Two of these stand inside a robot thumb, each beside a ball screw. Datum: the shelf's top face.

- Keeps the screw's slider from turning and tipping. The slider's bush has a 3 mm bore, is 9 mm long, and works from 1.2 mm above the shelf upward.
- Also spaces a deck 20.5 mm above a cast aluminium shelf.
- Shelf: an M2 thread, 4.7 mm deep.
- Deck: an M1.6 screw comes down through it and reaches 3.5 mm below its underside, into the pillar.
- The slider is pushed with up to 352 N, 7.7 mm away from the screw's axis, and hands the tipping moment to the pillar.
- Greased, indoors.
- Need: 2,000 a year.

As a spacer the pillar would be easy; the slider's tipping decides it. The moment is 352 N x 7.7 mm = 2.7 N m, which the pillar's ends hold with 2.7 N m / 20.5 mm = 132 N each. With the slider at its lowest, 10.3 mm of pillar stand free above the bush: 132 N x 10.3 mm = 1.36 N m, or some 510 MPa on a 3 mm round. Soft stainless would take a set. I use quenched and tempered 420, turned from bar, with the running face ground.

The foot is an M2 stud turned in one piece with the rod, 4 mm long with its relief, so it stops short of the shelf's 4.7 mm. The shoulder above it sets the rod square on the shelf. The top is tapped M1.6, 4.2 mm deep, and the deck's screw doesn't reach the bottom.

Two flats, 2.5 mm across, let a spanner tighten it. They are 1.2 mm high and at the very foot, below the bush's working run.

The model, in CadQuery:

```python
"""Guide pillar."""

import cadquery as cq

PITCH = {1.6: 0.35, 2: 0.4, 2.5: 0.45, 3: 0.5, 6: 1.0}
PILLAR_FLATS = (2.5, 1.2)
SHELF_Z = (8.7, 10.5)
DECK_Z = (31.0, 36.8)


def turned(profile):
    """Revolves a half section (radius, z)."""
    return cq.Workplane("XZ").polyline(profile).close().revolve(360, (0, 0, 0), (0, 1, 0))


def flats(body, across_flats, z0, z1):
    """Cuts two flats on a round that stands on the z axis."""
    cheek = cq.Workplane("XY").box(10, 20, z1 - z0, centered=(False, True, False))
    cheek = cheek.translate((across_flats / 2, 0, z0))
    return body.cut(cheek).cut(cheek.mirror("YZ"))


def tapped(body, z, d, depth):
    """Cuts a tapped hole down from z with its pilot and the drill's point."""
    r, pilot = d / 2, (d - PITCH[d]) / 2
    drill_depth = depth + 2 * PITCH[d]
    profile = [
        (0, z),
        (r, z),
        (r, z - depth),
        (pilot, z - depth),
        (pilot, z - drill_depth),
        (0, z - drill_depth - 0.6 * pilot),
    ]
    return body.cut(turned(profile))


PILLAR_LENGTH = DECK_Z[0] - SHELF_Z[1]
PILLAR = [
    (0, PILLAR_LENGTH),
    (1.3, PILLAR_LENGTH),
    (1.5, PILLAR_LENGTH - 0.2),
    (1.5, 0),
    (0.72, 0),
    (0.72, -1.5),
    (1, -1.5),
    (1, -3.75),
    (0.75, -4),
    (0, -4),
]

part = turned(PILLAR)
part = flats(part, PILLAR_FLATS[0], 0, PILLAR_FLATS[1])
part = tapped(part, PILLAR_LENGTH, 1.6, 4.2)

result = part
```
